The rod of a spring cylinder on a palletizing arm: it ties the lower eye to the piston and slides through the cylinder's lower cap at every cycle. Distances are from the lower pin.

- Lower eye: M16 thread, 24 mm deep, mouth at 65; an 8 mm lock nut follows.
- Piston: M16 thread from 468 to 492, then an 8 mm lock nut. The cylinder's upper cap may come as near as 505, and the head of the screw in its middle as near as 503.
- Lower cap: a sintered bush, 16 H7, and a rubber wiper outside it. They travel between 106 and 312 and must never touch a thread.
- Load: tension only, up to 3.4 kN.
- Dusty hall, two shifts.

150 a year.

A rod that is only ever pulled can be slim: 3.4 kN on the 157 mm² of an M16 thread is 22 MPa. So the bush's 16 mm sets the diameter, and bright C45 bar comes in that size.

Dust and two shifts call for a hard surface. Between the threads the rod is ground to 15.93 mm and hard chromed by 0.02 mm a side, to 15.97, a running fit in the bush.

It is 456 mm long, from 45 to 501. That puts 20 mm into the eye and passes the upper lock nut by 1 mm. Each end has 34 mm of thread, one setting for both. The upper end needs 33 of it. The lower thread stops at 79, 27 mm before the wiper's nearest position. Chamfers of 1 mm start the nuts.

CAD program (build123d, mm):

```python
"""Piston rod. It stands on z = 0, its lower end, which lies 45 mm above the lower pin."""

import math
from collections import namedtuple
from build123d import *

LEAD_IN = 0.5  # chamfer where no other is given; this rod's ends get 1
Turned = namedtuple("Turned", "outside inside grooves inner_grooves bevels", defaults=[(), (), (), ()])
Bevel = namedtuple("Bevel", "d z size angle", defaults=[45])  # size: in radius; angle: to the axis
PISTON_ROD = 16
ROD_FROM = 45
ROD_TO = 501
ROD_THREAD = 34
ROD_GROUND = 15.93
ROD_LENGTH = ROD_TO - ROD_FROM
ROD_SHAPE = Turned([(PISTON_ROD, 0, ROD_THREAD), (ROD_GROUND, ROD_THREAD, ROD_LENGTH - ROD_THREAD), (PISTON_ROD, ROD_LENGTH - ROD_THREAD, ROD_LENGTH)])


def section(shape, edge=LEAD_IN):
    """The half section (radius, z) of a turned shape, counter-clockwise, with its outer corners chamfered."""
    start, end = shape.outside[0][1], shape.outside[-1][2]
    inside = list(shape.inside)
    if not inside or inside[-1][2] < end:
        inside.append((0, inside[-1][2] if inside else start, end))
    points = [(d / 2, z) for d, *span in shape.outside for z in span] + [(d / 2, z) for d, *span in inside for z in span][::-1]
    out = []
    for before, here, after in zip(points[-1:] + points, points, points[1:] + points[:1]):
        a, b = (Vector(p[0] - here[0], p[1] - here[1]).normalized() for p in (before, after))
        _, _, size, angle = next((bevel for bevel in shape.bevels if math.dist(here, (bevel.d / 2, bevel.z)) < LEAD_IN), Bevel(0, 0, edge))
        legs = [size if abs(v.X) > abs(v.Y) else size / math.tan(math.radians(angle)) for v in (a, b)]
        fits = here[0] and b.cross(a).Z > 0 and all(0 < leg < math.dist(here, end) - 1e-6 for leg, end in zip(legs, (before, after)))
        out += [(here[0] + leg * v.X, here[1] + leg * v.Y) for leg, v in zip(legs, (a, b))] if fits else [here]
    return out


def profile(shape, edge=LEAD_IN):
    """The sketch that is revolved about z."""
    with BuildSketch(Plane.XZ) as sketch:
        Polygon(*section(shape, edge), align=None)
        for d, z0, z1 in shape.grooves:
            with Locations((d / 2, z0)):
                Rectangle(10, z1 - z0, align=Align.MIN, mode=Mode.SUBTRACT)
        for d, z0, z1 in shape.inner_grooves:
            with Locations((0, z0)):
                Rectangle(d / 2, z1 - z0, align=Align.MIN, mode=Mode.SUBTRACT)
    return sketch.sketch


with BuildPart() as rod:
    revolve(profile(ROD_SHAPE, 1), Axis.Z)

result = rod.part
```
